A servo motor's position encoder needs a sealed cover on the rear end face, where there is a pilot 69.94 mm across and 3 mm high, three M3 threads evenly spaced on an 86 mm circle with one straight below the axis, and an O-ring laid on a 38 mm radius with a tab 36.2 mm wide that rises to 47.2 mm above the axis. Behind that face the encoder is 48 mm across and ends at 28.3 mm, its wire loop reaches 37 mm, and a bracket spans 65.4 mm within the first 8; on top, a socket centred at 23 mm has a 38 mm square flange whose underside lies 51.2 mm above the axis, M3 screws on a 29.4 mm square, a 28.6 mm body and a 1.5 mm gasket to be squeezed by a fifth. It gets hosed, may be 60 mm long, and 10,000 are made a year.

I die-cast it in A380, with a slide for the socket's face and hole. The socket's flange spans 4 to 42 mm, which sets the length at 43 mm; the wire loop then fits in front of a 2.5 mm end wall. The room starts at 33.3 mm radius to clear the bracket.

A flat-topped pedestal, 41 mm wide at its foot, carries the socket. Collars 1.2 mm high round the screws stop the flange and so set the gasket's squeeze. Their threads are blind, and the room's upper corners are rounded at 8.5 mm to leave metal under them. The mouth is bored to 70 mm for the pilot, and an 8 mm high step outside keeps 4.3 mm of wall there. A thin 94 mm flange takes the three screws and, with the pedestal, covers the O-ring. Twenty-one ribs run round the rest of the outside.

The model, in CadQuery:

```python
"""Encoder cap."""

import math
import cadquery as cq

FRAME = 100
CAP_AT = 156
BODY_L = 199
FEEDBACK_AT = 179
CAP_L = BODY_L - CAP_AT
HALF = FRAME / 2
DRAFT, CORE_DRAFT, BOSS_DRAFT = 1, 1.5, 2.5
LEAD_IN, DRILL_POINT = 0.5, 140
PITCH = {2.5: 0.45, 3: 0.5, 4: 0.7, 5: 0.8, 6: 1}
CLEAR = {2.5: 2.9, 3: 3.4, 4: 4.5, 5: 5.5}
PILOT_D = 70
PILOT_H = 3
CAP_FLANGE_D, CAP_FLANGE_T, CAP_STEP_D, CAP_STEP_H, CAP_BLEND, CAP_SCREW_SEAT = 94, 3, 78.6, 8, 2.5, 6.4
CAP_D, CAP_WALL, CAP_EDGE_R = 71.6, 2.5, 1
CAP_RIBS, CAP_RIB_PITCH, CAP_RIB_TIP, CAP_RIB_W = 21, 13.5, 37.7, 3.2
PEDESTAL_W, PEDESTAL_R, ROOF_HOLE_L = 41, 2, 13
CAP_ROOM = (33.3, 16.8, 44.8, 8.5)  # radius, half width, top, corner
CAP_CIRCLE = 86
GASKET_GAP = 1.2
STOP_D = 5.4
MS_THREAD_L = 5.6  # the threads are blind, so that no water follows a screw in
MS_HOLES = 29.4
MS_SEAT_D = 29.8


def polar(radius, angle):
    return radius * math.cos(math.radians(angle)), radius * math.sin(math.radians(angle))


def lean(depth, angle=DRAFT):
    return depth * math.tan(math.radians(angle))


CAP_SCREWS = [polar(CAP_CIRCLE / 2, 30 + 120 * k) for k in range(3)]
MS_SCREWS = [(a * MS_HOLES / 2, b * MS_HOLES / 2) for a, b in ((1, 1), (-1, 1), (-1, -1), (1, -1))]


def roof(y, z):
    """The plane that faces up at height y, with its origin over z."""
    return cq.Plane(origin=(0, y, z), xDir=(1, 0, 0), normal=(0, 1, 0))


def outline(points):
    """A closed outline through (x, y), or (x, y, corner radius)."""
    shape = cq.Sketch().polygon([p[:2] for p in (*points, points[0])])
    for p in points:
        if len(p) > 2:
            corner = cq.selectors.NearestToPointSelector((p[0], p[1], 0))
            shape = shape.reset().vertices(corner).fillet(p[2])
    return shape.reset()


def turned(points):
    """An outline of (radius, z), revolved about the shaft."""
    return cq.Workplane("XZ").placeSketch(outline(points)).revolve(360, (0, 0, 0), (0, 1, 0))


def keyhole(radius, half_width, top, corner, blend=3):
    """A circle with an upright tab: the outline of the room inside the cap and its pedestal."""
    neck = math.sqrt(radius**2 - half_width**2)
    return (
        cq.Sketch()
        .segment((half_width, neck), (half_width, top))
        .segment((half_width, top), (-half_width, top))
        .segment((-half_width, top), (-half_width, neck))
        .arc((-half_width, neck), (0, -radius), (half_width, neck))
        .assemble()
        .reset().vertices(">Y").fillet(corner)
        .reset().vertices("<Y").fillet(blend)
        .reset()
    )


def drill_depth(d, thread_length):
    return thread_length + 1.6 * PITCH[d]


def tapped_hole(d, length):
    """A blind thread from z = 0 down, with its core hole and the drill's point."""
    core, bottom = (d - PITCH[d]) / 2, -drill_depth(d, length)
    return turned([(0, 0), (d / 2, 0), (d / 2, -length), (core, -length), (core, bottom), (0, bottom - lean(core, 90 - DRILL_POINT / 2))])


def cap_mouth():
    r, depth = PILOT_D / 2, PILOT_H + 1
    return [(r + LEAD_IN, 0), (r, LEAD_IN), (r, depth)]


def pedestal_plan():
    half, end = PEDESTAL_W / 2, PEDESTAL_W / 2 - lean(CAP_L)
    return outline([(half, 0), (end, CAP_L, PEDESTAL_R), (-end, CAP_L, PEDESTAL_R), (-half, 0)])


top, end = roof(HALF, FEEDBACK_AT - CAP_AT), lean(CAP_L)

cap = turned([(0, 0), (CAP_FLANGE_D / 2, 0), (CAP_FLANGE_D / 2 - lean(CAP_FLANGE_T, BOSS_DRAFT), CAP_FLANGE_T), (CAP_STEP_D / 2 + lean(CAP_STEP_H - CAP_FLANGE_T, BOSS_DRAFT), CAP_FLANGE_T, CAP_BLEND),
              (CAP_STEP_D / 2, CAP_STEP_H, 0.5), (CAP_D / 2 - lean(CAP_STEP_H), CAP_STEP_H), (CAP_D / 2 - end, CAP_L, CAP_EDGE_R), (0, CAP_L)])

# flat seats for the screw heads, in the blend
seats = (
    cq.Workplane("XY", origin=(0, 0, CAP_FLANGE_T))
    .pushPoints(CAP_SCREWS)
    .circle(CAP_SCREW_SEAT / 2)
    .extrude(CAP_BLEND, taper=-BOSS_DRAFT)
)
cap = cap.cut(seats)

pedestal = cq.Workplane("XZ").placeSketch(pedestal_plan()).extrude(-HALF)
cap = cap.union(pedestal)

# collars for the gasket
collars = cq.Workplane(top).pushPoints(MS_SCREWS).circle(STOP_D / 2).extrude(GASKET_GAP)
cap = cap.union(collars)

ribs = (
    cq.Workplane("XY", origin=(0, 0, CAP_FLANGE_T))
    .polarArray(CAP_RIB_TIP - CAP_RIB_W, -90 - CAP_RIB_PITCH * (CAP_RIBS - 1) / 2, CAP_RIB_PITCH * (CAP_RIBS - 1), CAP_RIBS)
    .slot2D(2 * CAP_RIB_W, CAP_RIB_W)
    .extrude(CAP_L - CAP_FLANGE_T, taper=DRAFT)
)
cap = cap.union(ribs)

room = (
    cq.Workplane("XY")
    .placeSketch(keyhole(*CAP_ROOM))
    .extrude(CAP_L - CAP_WALL, taper=CORE_DRAFT)
    .faces(">Z")
    .edges()
    .fillet(1)
)
cap = cap.cut(room)
cap = cap.cut(turned([(0, 0), *cap_mouth(), (0, cap_mouth()[-1][1])]))

roof_hole = cq.Workplane("XZ", origin=top.origin).circle(MS_SEAT_D / 2).extrude(ROOF_HOLE_L, taper=BOSS_DRAFT)
cap = cap.cut(roof_hole)

thread = tapped_hole(3, MS_THREAD_L).val()
threads = (
    cq.Workplane(top)
    .workplane(offset=GASKET_GAP)
    .pushPoints(MS_SCREWS)
    .eachpoint(lambda loc: thread.moved(loc), True)
)
cap = cap.cut(threads)

screw_holes = cq.Workplane("XY").pushPoints(CAP_SCREWS).circle(CLEAR[3] / 2).extrude(CAP_FLANGE_T)
cap = cap.cut(screw_holes)

result = cap
```
